A fan unit hangs in a square hole in a cabinet wall, and this seal keeps hose spray from passing between its flange and the painted sheet. The flange is 318 mm square. On it stands a locating rib 2.8 mm high, whose outline is 298 mm wide and 308 mm high with 3 mm corners; it is broken for 194 mm in the middle of top and bottom, and the seal lies outside it. The hole is 292 mm square, on the same centre. Clips hold the back of the sheet 6 mm from the flange, and the sheet is 1.5 to 3 mm thick, so the seal must fill 4.5 to 3 mm. A fitter closes it by hand, so squeezing the whole seal should take no more than about 150 N. 20,000 are needed a year.

The gap varies by 1.5 mm, so the seal must be tall and soft. A 6 mm bead of polyurethane foam fits: the sheet squeezes it by its own thickness, 25% at 1.5 mm and 50% at 3 mm. Foam of 14 kPa at 25% squeeze, over a loop about 1,220 mm long and 4 mm wide, takes about 70 N. About 100 N is expected at 50%, still to be tested.

The foam rises in a shut mould on the flange, which gives one closed loop without a joint. Its inner edge follows the rib, which places it. Outside it measures 306 x 316 mm and stays on the flange. The sides taper by 2° to leave the mould. Rounds of 1.7 mm turn the top into a narrow crest, so that the first squeeze is light and touches the sheet along one line.

The part in build123d (millimetres):

```python
"""Gasket. A bead with a round crest, high and soft enough for a hand to squeeze."""

from build123d import *

STOP = (298, 308)
STOP_R = 3
GASKET_W, GASKET_T = 4, 6  # the wall squeezes it by its own thickness, 25 to 50 %


def stop_grown(by):
    return [size + 2 * by for size in STOP]


with BuildPart() as gasket:
    with BuildSketch():
        RectangleRounded(*stop_grown(GASKET_W), STOP_R + GASKET_W)
        RectangleRounded(*STOP, STOP_R, mode=Mode.SUBTRACT)
    extrude(amount=GASKET_T, taper=2)
    fillet(gasket.edges().group_by(Axis.Z)[-1], 1.7)

result = gasket.part
```
